The pelvis of a small biped robot: it hangs from the body's frame and carries both legs. In full view, indoors. 30,000 a year.

Measure z up from the plane where the legs' forks bolt on, x from the centre, y to the rear.
- Forks: bases centred at x ±17, y 0, each 20 mm wide in x. Each has a recess 9.1 (x) x 18.1 (y) mm, 1.6 deep, and two 2 mm screws at y ±6 that reach 2.4 mm above the plane.
- Frame: two halves close round the waist from front and rear. Their floor has an opening 39 mm long in y, 57 mm wide at the front and almost 60 at y 0, where the halves part; the floor's top is at z 35.6; a battery floor lies 1.6 mm above that.
- Two 4 mm microphones, in rubber boots 4.8 mm across that are pressed into their holes, listen forward at x ±17.3, z 12.5. Their leads rise inside and leave to the rear at x ±21.9, just under the battery floor.
- A dark panel, 1.2 mm thick, covers the middle of the front, 43 mm wide at the top and 15 at the bottom.
- Each leg's drive can twist its fork with 1.5 N m about y.

I make it an open-topped box in PC-ABS, moulded: tough enough for the legs' knocks, with a good visible surface. It widens from 48 mm at the forks to 57 mm at the frame. A flange 2 mm wide and 1.6 mm thick fills the gap over the frame's floor, so the closing halves trap it and no screws are needed there.

The floor is the loaded part. The forks stand out 3 mm past the box's sides, so a twist of 1.5 N m pries over the box's edge, 7 mm from the screws, and pulls 1.5 / 0.007 = 214 N, 107 N on each screw. The floor is 2.4 mm thick, and with the key on its underside each screw reaches almost 4 mm into plastic. Less the screw's point, that is 2.3 mm of full thread, sheared with 107 / (π x 2 x 2.3) = 7.4 MPa; PC-ABS bears some 25. The keys also take the shear. Where floor meets walls, the corner is rounded 1.1 mm, half the 2.2 mm wall.

The front has a shallow recess for the panel, and 4.5 mm holes in shallow scoops for the microphones. Two notches in the flange's rear let their leads out.

CAD program (build123d, mm):

```python
"""Waist. Z counts from the ground under the robot: the plane where the legs' forks (yokes) bolt on is at z 220.5."""

import math
from functools import cache
from build123d import *

HIP_X = 17
HIP_Z = 200
YOKE_REACH = 20.5
KEY_W = 9
KEY_L = 18
KEY_H = 1.6
KEY_SCREWS = (-6, 6)
FIT = 0.1
LEAD_IN = 0.3
PILOT = 1.6
SEAT_WALL = 2.4
WAIST_Z, WAIST_WALL, WAIST_R = (HIP_Z + YOKE_REACH, 254.3), 2.2, 4.5
WAIST = [(220.5, 24, -19.6, 13), (232, 24.6, -21.4, 13.3), (244, 26.2, -23.3, 13.7), (256.1, 28.6, -25.2, 14)]  # z, half width, front, back
FLANGE, FLANGE_T = 2, 1.6
BELLY, BELLY_T = [(21.7, 252), (21.7, 246.5), (12, 238.7), (7.5, 223.3)], 1.2
MIC_X, MIC_Z, MIC_D, MIC_SCOOP = 17.3, 233, 4.5, (10, 7, 0.4)
BELLY_GATE_Z, BELLY_GATE_ROOM = 224.6, 2.4
MIC_LEAD_X = 21.9


def plate(x0, x1, y0, y1, r=0):
    with BuildSketch() as sketch:
        with Locations(((x0 + x1) / 2, (y0 + y1) / 2)):
            RectangleRounded(abs(x1 - x0), abs(y1 - y0), r) if r else Rectangle(abs(x1 - x0), abs(y1 - y0))
    return sketch.sketch


def discs(d, spots=((0, 0),)):
    with BuildSketch() as sketch:
        with Locations(*spots):
            Circle(d / 2)
    return sketch.sketch


def oval(length, width, at=(0, 0), angle=0):
    with BuildSketch() as sketch:
        with Locations(at):
            SlotOverall(length, width, rotation=angle)
    return sketch.sketch


def outline(points, r=0):
    """A polygon; r is one corner radius, or one for each corner."""
    radii = list(r) if isinstance(r, (list, tuple)) else [r] * len(points)
    corners = list(zip(points, radii))
    if sum(a[0] * b[1] - a[1] * b[0] for a, b in zip(points, [*points[1:], points[0]])) < 0:
        corners.reverse()
    with BuildSketch() as sketch:
        Polygon(*[point for point, _ in corners], align=None)
        for point, radius in corners:
            if radius:
                fillet(sketch.vertices().sort_by_distance((*point, 0))[0], radius)
    return sketch.sketch


def both(points):
    """A half outline and its mirror image in X."""
    return [*points, *[(-x, y) for x, y in reversed(points)]]


def pad(sketch, start, end, draft=0, on=Plane.XY, mode=Mode.ADD):
    """Extrudes a sketch from one level of a plane to another, narrowing by the draft."""
    extrude(on.offset(start) * sketch, amount=abs(end - start), dir=on.z_dir * math.copysign(1, end - start), taper=draft, mode=mode)


def pocket(sketch, start, end, draft=0, on=Plane.XY):
    pad(sketch, start, end, draft, on, Mode.SUBTRACT)


FRONT = Plane.XZ  # sketches in x and z; levels count forward
SIDE = Plane.YZ  # sketches in y and z; levels are x


def key(seat, depth):
    """The key that a yoke's base sits on, with the pilots for its two screws."""
    pad(plate(-KEY_W / 2, KEY_W / 2, -KEY_L / 2, KEY_L / 2, 2), 0, KEY_H - LEAD_IN - 0.05, on=seat)
    pad(plate(-KEY_W / 2, KEY_W / 2, -KEY_L / 2, KEY_L / 2, 2), KEY_H - LEAD_IN - 0.05, KEY_H - 0.05, 45, on=seat)
    pocket(plate(-3, 3, -3.4, 3.4, 1), KEY_H, 0, on=seat)
    pocket(discs(PILOT, [(0, y) for y in KEY_SCREWS]), KEY_H, -depth, on=seat)


BELLY_SLOPE = (WAIST[-1][2] - WAIST[0][2]) / (WAIST[-1][0] - WAIST[0][0])
HIP_SEATS = [Plane((s * HIP_X, 0, WAIST_Z[0]), (1, 0, 0), (0, 0, -1)) for s in (1, -1)]


def belly_y(z):
    return WAIST[0][2] + BELLY_SLOPE * (z - WAIST[0][0])


@cache
def waist_body(inset=0.0):
    with BuildPart() as body:
        loft([Plane.XY.offset(z) * plate(inset - half, half - inset, belly_y(z) + inset, back - inset, WAIST_R - inset) for z, half, _, back in WAIST])
    return body.part


def belly_panel(grow, outside, inside):
    """The belly panel's outline, between two planes that lie along the waist's front."""
    z0, z1 = WAIST_Z
    with BuildPart() as panel:
        shape = [(x + grow, z + grow * (1 if k == 0 else -1)) for k, (x, z) in enumerate(BELLY)]
        pad(outline(both(shape), [1, 3, 5, 1.5, 1.5, 5, 3, 1]), 10, 35, on=FRONT)
        slab = outline([(belly_y(z0) + outside, z0), (belly_y(z0) + inside, z0), (belly_y(z1) + inside, z1), (belly_y(z1) + outside, z1)])
        pad(slab, -30, 30, on=SIDE, mode=Mode.INTERSECT)
    return panel.part


def waist_flange():
    _, half, front, back = WAIST[-1]
    return plate(-half - FLANGE, half + FLANGE, front - FLANGE, back + FLANGE, WAIST_R + FLANGE)


@cache
def make_waist():
    top, half, front, back = WAIST[-1]
    with BuildPart() as room:
        add(waist_body(WAIST_WALL))
        split(bisect_by=Plane.XY.offset(WAIST_Z[0] + SEAT_WALL), keep=Keep.TOP)
        fillet(room.edges().group_by(Axis.Z)[0], WAIST_WALL / 2)
    with BuildPart() as waist:
        add(waist_body())
        pad(waist_flange(), top, top + FLANGE_T)
        add(room.part, mode=Mode.SUBTRACT)
        pocket(plate(WAIST_WALL - half, half - WAIST_WALL, front + WAIST_WALL, back - WAIST_WALL, WAIST_R - WAIST_WALL), top, top + FLANGE_T)
        for seat in HIP_SEATS:
            key(seat, SEAT_WALL)
        add(belly_panel(FIT, -1, BELLY_T - 0.1), mode=Mode.SUBTRACT)
        pocket(discs(MIC_D, [(MIC_X, MIC_Z), (-MIC_X, MIC_Z)]), 15, 30, on=FRONT)
        long, wide, deep = MIC_SCOOP
        for s in (1, -1):
            face = Plane((s * MIC_X, belly_y(MIC_Z), MIC_Z), (1, 0, 0), (0, -1, BELLY_SLOPE))
            pocket(oval(long, wide, (0, (wide - long) / 2), 90), 0.1, -deep, 45, face)
        pocket(discs(BELLY_GATE_ROOM, [(0, BELLY_GATE_Z)]), 15, 30, on=FRONT)  # room for the belly panel's gate
        for s in (1, -1):  # microphone leads
            pocket(plate(s * MIC_LEAD_X - 2, s * MIC_LEAD_X + 2, back - 5, back + 5), top + FLANGE_T, top, 3)
    return waist.part


result = make_waist()
```
